Loose spacing sleeves sit on a fixed 25 mm axle, above and below a chain sprocket. Each fills the 48 mm between a flat plate and the inner ring of a 6205 bearing, which is 33.6 mm across; the bearing's outer ring turns. An M12 bolt may clamp the sleeve endwise with about 25 kN. A flat steel finger, 12 mm high and adjustable along its line of push, presses on the sleeve's side with up to 4.9 kN, centred 7 mm from the bearing. The sleeve must slide on by hand. The product takes four, so 600 are wanted a year.

The sleeve may touch only the bearing's inner ring, so its outside has to stay below 33.6 mm. I choose 32 mm. The bore is 25.1 mm, which slides over the axle by hand and leaves a wall of 3.45 mm.

Endwise, 25 kN on 309 mm² is 81 MPa. The finger's push goes straight through the wall into the axle, on about 12 x 25 mm, or 16 MPa. Its flat end will press a narrow flat into the sleeve's round side, which the yoke's adjustment takes up. So I can take free-cutting 11SMnPb30: the part is then a quick job of turn, drill, bore and part off. Ends square to the bore matter more than strength, since a slanted end would tilt the bearing's ring. Both ends have small chamfers inside and out. A black finish is enough under the grease and oil of a chain.

The part in CadQuery (millimetres):

```python
"""Tail sleeve."""

import cadquery as cq

LEAD = 0.5  # chamfer on turned edges
SHAFT_D = 25
CHAIN_HUB_L = 44
SPINE_H = 140
SLEEVE_L = (SPINE_H - CHAIN_HUB_L) / 2


def make_tail_sleeve():
    return (
        cq.Workplane("XY")
        .circle(32 / 2)
        .circle((SHAFT_D + 0.1) / 2)
        .extrude(SLEEVE_L)
        .edges("%CIRCLE")
        .chamfer(LEAD)
    )


result = make_tail_sleeve()
```
